- Holds the small gearmotor that swings a scrubbing mop on a window robot.
- Datum: the motor's front face at y = 0, y forward; x across from its shaft; z up from the robot's floor.
- Motor: 25 mm across, 93 g, lying behind y = 0 with its shaft at z = 15. Pilot 7 mm, two M3 threads at x = ±8.5 beside the shaft.
- Floor posts: tops at z = 6, at x = ±18.5, y = −8, for 2.9 mm screws.
- A sliding fork moves across in front, from y = 4.1 on. The motor's screw heads stand 2.4 mm high.
- A moving cover passes overhead at z = 29.6.
- The shaft, by an eccentric with a throw of 2.5 mm, pushes the mop sideways with 10 N, ten strokes a second, and with up to 60 N if it jams.
- Damp; 30,000 a year.

The motor hangs lower than the posts: its underside is at z = 2.5 and their tops are at z = 6. The bracket therefore has two separate feet, with a gap of 28 mm for the 25 mm motor.

It is stamped in a progressive die from galvanised steel, 1.21 mm thick, which resists damp without painting. Face and screw heads together take 3.6 mm of the 4.1 mm in front.

The face is 46 mm wide and ends at z = 22. A 7.1 mm hole centres the motor, with 3.2 mm holes for its screws. The feet are 9 mm wide and bent back with an inside radius of one thickness. The gap between them runs 3 mm up from the feet's underside, past the end of the bend, so the bend doesn't tear the face.

In a jam, 60 N acts on the eccentric's centre, at most 2.5 mm above the shaft and so 11.5 mm above the feet, which are 37 mm apart: 18.6 N on each. Over 8 mm of foot that is about 68 MPa in bending, which leaves mild steel room for the side push too.

The part in FreeCAD (millimetres):

```python
"""Mop bracket.

The motor's front face is on y = 0, but the robot's floor is at z = 16: heights are 16 more than from the floor.
MOP_MOTOR_Y and BRACKET_SCREWS count y from the robot's origin, 114 behind the motor's face."""

import math
import FreeCAD as App
import Part
from FreeCAD import Vector

CLEAR = 3.2
MOP_AXIS_Z = 31
MOP_MOTOR_Y = 114
MOP_MOTOR_PITCH = 17
BRACKET_T, BRACKET_SEAT, BRACKET_HALF, BRACKET_GAP, BRACKET_TOP, BRACKET_FOOT = 1.21, 22, 23, 14, 38, 13
BRACKET_SCREWS = [(18.5, 106), (-18.5, 106)]

BRACKET_BORE, BRACKET_RELIEF = 7.1, BRACKET_SEAT + 3

# Its face is on y = 0, its two feet point back
t = BRACKET_T


def point(y, z):
    """A point of the side profile."""
    return Vector(-BRACKET_HALF, y, z)


def bend(r):
    """The middle of the bend's arc of radius r."""
    return point(-t + r * math.sqrt(0.5), BRACKET_SEAT + 2 * t - r * math.sqrt(0.5))


profile = Part.Wire([
    Part.makeLine(point(-BRACKET_FOOT, BRACKET_SEAT), point(-t, BRACKET_SEAT)),
    Part.Arc(point(-t, BRACKET_SEAT), bend(2 * t), point(t, BRACKET_SEAT + 2 * t)).toShape(),
    Part.makeLine(point(t, BRACKET_SEAT + 2 * t), point(t, BRACKET_TOP)),
    Part.makeLine(point(t, BRACKET_TOP), point(0, BRACKET_TOP)),
    Part.makeLine(point(0, BRACKET_TOP), point(0, BRACKET_SEAT + 2 * t)),
    Part.Arc(point(0, BRACKET_SEAT + 2 * t), bend(t), point(-t, BRACKET_SEAT + t)).toShape(),
    Part.makeLine(point(-t, BRACKET_SEAT + t), point(-BRACKET_FOOT, BRACKET_SEAT + t)),
    Part.makeLine(point(-BRACKET_FOOT, BRACKET_SEAT + t), point(-BRACKET_FOOT, BRACKET_SEAT)),
])
bracket = Part.Face(profile).extrude(Vector(2 * BRACKET_HALF, 0, 0))

# The gap between the feet, cut 1 past the bracket's back, front and bottom
bracket = bracket.cut(Part.makeBox(2 * BRACKET_GAP, BRACKET_FOOT + t + 2, BRACKET_RELIEF - BRACKET_SEAT + 1,
                                   Vector(-BRACKET_GAP, -BRACKET_FOOT - 1, BRACKET_SEAT - 1)))

for x, y in BRACKET_SCREWS:
    bracket = bracket.cut(Part.makeCylinder(CLEAR / 2, t, Vector(x, y - MOP_MOTOR_Y, BRACKET_SEAT)))

for x, d in [(0, BRACKET_BORE), (-MOP_MOTOR_PITCH / 2, CLEAR), (MOP_MOTOR_PITCH / 2, CLEAR)]:
    bracket = bracket.cut(Part.makeCylinder(d / 2, t, Vector(x, 0, MOP_AXIS_Z), Vector(0, 1, 0)))

result = bracket
Part.show(result)
```
